Background: a robot's switchgear, computer and controller lie under a window in the base's plastic top plate. The window needs a removable lid that keeps spilled drinks out.

From the base's centre, y forward:
- Window: 168 mm wide from y = −170 to −69, then 260 mm wide to y = 84.
- M4 threaded inserts, 6 mm long, in holes right through the 9.5 mm plate, at (±92, −167), (±138, −77) and (±138, 92).
- A foam strip runs round the window's edge, 3 mm wide, standing 1 mm above the plate; it must be pressed flush.
- Two rails run 30 mm above the plate with inner faces at x = ±150. Their front feet stand between y = 220 and 280, with end caps that reach in to x = ±148.
- Free height above the plate: 60 mm.
- Behind y = −200 the plate carries cable fittings.

It is opened for service only, wiped with disinfectant, and 20 are made a year.

A flat lid is enough, since the plate round the window gives it a seat. I cut it by laser from 1.9 mm 5052 and powder coat it.

The outline follows the window's T shape and laps it by 16 mm, which covers the foam and leaves room for the screws outside it. At the rear edge the lap is 5 mm; the screws there sit at the sides. The wide part measures 292 mm, 4 mm clear of each rail and 2 mm clear of each front foot's cap, so the lid lifts clear between them and slides out to the front. Corners are rounded to 8 mm.

Six 4.5 mm holes match the inserts. Tightening them brings the sheet down on the plate, and the foam is squeezed from 3 to 2 mm. The plate is the stop, so the foam can't be over-pressed.

The screws stand outside the foam, and the inserts' holes go right through the plate, so a spill can creep down the threads into the base. I therefore ask the plate's designer to make these six holes blind, 8 mm deep and milled flat, since a drill's point would reach 9.5 mm and open them again. That leaves a floor of 1.5 mm under each. An M4 x 8 screw reaches 6.1 mm into them, so the lid and its screws suit the blind holes as they are.

The weak place is the front edge: 276 mm between screws. If the foam bows the sheet there, it will leak, and this should be tested with water.

The model, in build123d:

```python
"""Hatch. Opens over the switchgear, the computer and the controller board."""

from build123d import *

SHEET = 1.9
CLEAR = {3: 3.4, 4: 4.5, 5: 5.5, 6: 6.6, 8: 9, 10: 11}
TOP_R = 8
HATCH_X = (100, 146)
HATCH_Y = (-175, -85, 100)
HATCH_LAP = 16
UNDER = (Align.CENTER, Align.CENTER, Align.MAX)
HATCH_HOLES = [(a * (HATCH_X[i] - HATCH_LAP / 2), HATCH_Y[k] + b * HATCH_LAP / 2) for a in (1, -1) for i, k, b in ((0, 0, 1), (1, 1, 1), (1, 2, -1))]


def drill(points, d, plane=Plane.XY, depth=None):
    """In the open part: a pattern of plain holes, sunk from that plane."""
    with Locations(plane):
        with Locations(*points):
            if depth:
                Cylinder(d / 2, depth, align=UNDER, mode=Mode.SUBTRACT)
            else:
                Hole(d / 2)


def hatch_outline(inset=0, rear_inset=0):
    (narrow, wide), (rear, step, front) = HATCH_X, HATCH_Y
    right = [(narrow - inset, rear + rear_inset), (narrow - inset, step + inset), (wide - inset, step + inset), (wide - inset, front - inset)]
    with BuildSketch() as outline:
        Polygon(*right, *[(-x, y) for x, y in right[::-1]], align=None)
        fillet(outline.vertices(), TOP_R)
    return outline.sketch


with BuildPart() as hatch:
    extrude(hatch_outline(), SHEET)
    drill(HATCH_HOLES, CLEAR[4])

result = hatch.part
```
